Design the fork for the universal joints at both ends of a motion platform's legs. Two copies face each other, a quarter turn apart, round one cross.

Measure from the joint's centre. The mounting face lies 105 mm away and locates in a Ø100 H7 recess, 6 deep. Some copies are held by four M12 tapped holes in the neighbour, on Ø150 at 45° to the pin. Others are held by M10 screws coming through the neighbour, in all or every second of twelve places on Ø175, the first in line with the pin. A Ø10 locating pin stands 62 mm off the axis, square to the cross's pin, and enters 12 mm.

The cross brings needle cups of Ø50 × 26, starting 52.5 mm out, each kept by a 50 × 2 circlip. Its Ø74 thrust washers bear 52 mm out. A boot clamps on a Ø200 rim, 14 wide.

The leg pushes and pulls with 66 kN. The joint bends 55° about one pin, or 47° about both. We need 72 a year.

At 55° the leg's 66 kN puts 54 kN along the pin, and one ear takes it in bending. That load reverses, so I use 42CrMo4. Forging dies don't pay for 72 a year; flange and spigot are turned, and the ears milled from the solid.

Each ear is 70 wide and 33 thick. At the flange, 80 mm below the pin, a plain ear would see 54,000 × 80 / (70 × 33² / 6) = 340 MPa. A buttress behind it, from 45 mm below the pin and out to Ø192, brings this to about 220 MPa. The roots have 5 mm fillets on the inner face and the sides. At the back, where the buttress meets the flange, the load across the pin reverses and could start a crack in a sharp corner. A 3 mm fillet rounds it; the flange's 4 mm ledge has no room for 5.

At full bend the opposite ear's corner dips 90 mm below the centre, past the flange's top at 80. A Ø93 dish, 11 deep, lets it through.

The 25 mm flange carries both fastenings, four counterbored M12 holes from above and twelve M10 threads from below, so one piece fits every place. The cup seats are finished in line through both ears.

The part in CadQuery (millimetres):

```python
"""Yoke."""

import cadquery as cq

EDGE = 0.5  # lead-in on every bore, spigot and shaft end
FIT = 0.04  # comes off a spigot or journal
REAM = 0.3  # left for the reamer
PITCH = {10: 1.5}
CLEAR = {12: 13.5}
COUNTERBORE = {12: (20, 13)}

JOINT_H = 105  # from the centre to a yoke's face
FLANGE_D, FLANGE_T = 200, 25
PILOT_D = 100
PILOT_H = 5
BOLT_CIRCLE, BOLTS = 175, 12
EAR_IN, EAR_OUT, EAR_R, EAR_ROOT = 52, 85, 35, 5  # two yokes pass each other up to 47 degrees about both pins at once, a bend of 62
BUTTRESS_D, BUTTRESS_Z = 192, -45  # backs each ear: 66 kN at 55 degrees is 54 kN along the pin, and 220 MPa at the root
YOKE_FLOOR = FLANGE_T - JOINT_H
BUTTRESS_ROOT, ROOT_SUNK = 3, 0.05  # the fillet behind a buttress; sunk into the flange, so that it crosses the sides' fillets and doesn't just touch them
DISH_D, DISH_DEPTH = 93, 11  # room for the other yoke's ears
CUP_D = 50
CUP_L = 26
CUP_Z = EAR_IN + EDGE
CLIP_GROOVE_D = 53
CLIP_GROOVE_W = 2.15
DOWEL_D, DOWEL_L, DOWEL_R = 10, 24, 62
DOWEL_DEPTH = DOWEL_L / 2 + 2
TAP_D, TAP_DEPTH = 10, 18

# Across an ear, from its filleted root upward
ear_side = (
    cq.Workplane("YZ")
    .moveTo(-EAR_R - EAR_ROOT, YOKE_FLOOR - 1)
    .lineTo(EAR_R + EAR_ROOT, YOKE_FLOOR - 1)
    .lineTo(EAR_R + EAR_ROOT, YOKE_FLOOR)
    .radiusArc((EAR_R, YOKE_FLOOR + EAR_ROOT), EAR_ROOT)
    .lineTo(EAR_R, 0)
    .threePointArc((0, EAR_R), (-EAR_R, 0))
    .lineTo(-EAR_R, YOKE_FLOOR + EAR_ROOT)
    .radiusArc((-EAR_R - EAR_ROOT, YOKE_FLOOR), EAR_ROOT)
    .close()
    .extrude(FLANGE_D / 2)
)

# Along the pin; on the outer side the root stands on the buttress
ear_front = (
    cq.Workplane("XZ")
    .moveTo(EAR_IN - EAR_ROOT, YOKE_FLOOR - 1)
    .lineTo(FLANGE_D / 2, YOKE_FLOOR - 1)
    .lineTo(FLANGE_D / 2, BUTTRESS_Z)
    .lineTo(EAR_OUT + EAR_ROOT, BUTTRESS_Z)
    .radiusArc((EAR_OUT, BUTTRESS_Z + EAR_ROOT), EAR_ROOT)
    .lineTo(EAR_OUT, 2 * EAR_R)
    .lineTo(EAR_IN, 2 * EAR_R)
    .lineTo(EAR_IN, YOKE_FLOOR + EAR_ROOT)
    .radiusArc((EAR_IN - EAR_ROOT, YOKE_FLOOR), EAR_ROOT)
    .close()
    .extrude(FLANGE_D / 2, both=True)
)

# The round that bounds the ears
buttress_back = (
    cq.Workplane("YZ")
    .moveTo(0, -JOINT_H)
    .lineTo(BUTTRESS_D / 2 + BUTTRESS_ROOT, -JOINT_H)
    .lineTo(BUTTRESS_D / 2 + BUTTRESS_ROOT, YOKE_FLOOR - ROOT_SUNK)
    .radiusArc((BUTTRESS_D / 2, YOKE_FLOOR - ROOT_SUNK + BUTTRESS_ROOT), BUTTRESS_ROOT)
    .lineTo(BUTTRESS_D / 2, 2 * EAR_R)
    .lineTo(0, 2 * EAR_R)
    .close()
    .revolve(360, (0, 0), (0, 1))
)

clip_groove = (
    cq.Workplane("YZ", origin=(CUP_Z + CUP_L, 0, 0))
    .circle(CLIP_GROOVE_D / 2)
    .extrude(CLIP_GROOVE_W)
)

ear = (
    ear_side.intersect(ear_front)
    .intersect(buttress_back)
    .copyWorkplane(cq.Workplane("YZ", origin=(EAR_OUT, 0, 0)))
    .pushPoints([(0, 0)])
    .cskHole(CUP_D, CUP_D + 2 * EDGE, 90, depth=EAR_OUT)
    .cut(clip_groove)
)

# Flange and pilot spigot, turned
pilot_r = (PILOT_D - FIT) / 2
blank = (
    cq.Workplane("XZ")
    .polyline([
        (0, -JOINT_H - PILOT_H),
        (pilot_r - EDGE, -JOINT_H - PILOT_H),
        (pilot_r, -JOINT_H - PILOT_H + EDGE),
        (pilot_r, -JOINT_H),
        (FLANGE_D / 2 - EDGE, -JOINT_H),
        (FLANGE_D / 2, -JOINT_H + EDGE),
        (FLANGE_D / 2, YOKE_FLOOR - EDGE),
        (FLANGE_D / 2 - EDGE, YOKE_FLOOR),
        (0, YOKE_FLOOR),
    ])
    .close()
    .revolve(360, (0, 0), (0, 1))
)

dish = (
    cq.Workplane("XZ")
    .polyline([
        (0, YOKE_FLOOR - DISH_DEPTH),
        (DISH_D / 2, YOKE_FLOOR - DISH_DEPTH),
        (DISH_D / 2, YOKE_FLOOR - EDGE),
        (DISH_D / 2 + EDGE, YOKE_FLOOR),
        (0, YOKE_FLOOR),
    ])
    .close()
    .revolve(360, (0, 0), (0, 1))
)

floor = cq.Workplane("XY", origin=(0, 0, YOKE_FLOOR))
underside = cq.Workplane(cq.Plane(origin=(0, 0, -JOINT_H), xDir=(-1, 0, 0), normal=(0, 0, -1)))

yoke = (
    ear.union(ear.mirror("YZ"))
    .union(blank)
    .copyWorkplane(floor)
    .polarArray(150 / 2, 45, 360, 4)
    .cboreHole(CLEAR[12], *COUNTERBORE[12], depth=FLANGE_T)
    .cut(dish)
)

# Tapped holes and a reamed dowel hole, each with its deeper pilot drill
yoke = (
    yoke.copyWorkplane(underside)
    .polarArray(BOLT_CIRCLE / 2, 0, 360, BOLTS)
    .cboreHole(TAP_D - PITCH[TAP_D], TAP_D, TAP_DEPTH, depth=TAP_DEPTH + 2 * PITCH[TAP_D])
    .copyWorkplane(underside)
    .pushPoints([(0, DOWEL_R)])
    .cskHole(DOWEL_D, DOWEL_D + 2 * EDGE, 90, depth=DOWEL_DEPTH)
    .copyWorkplane(underside)
    .pushPoints([(0, DOWEL_R)])
    .hole(DOWEL_D - REAM, DOWEL_DEPTH + 1)
)

result = yoke
```
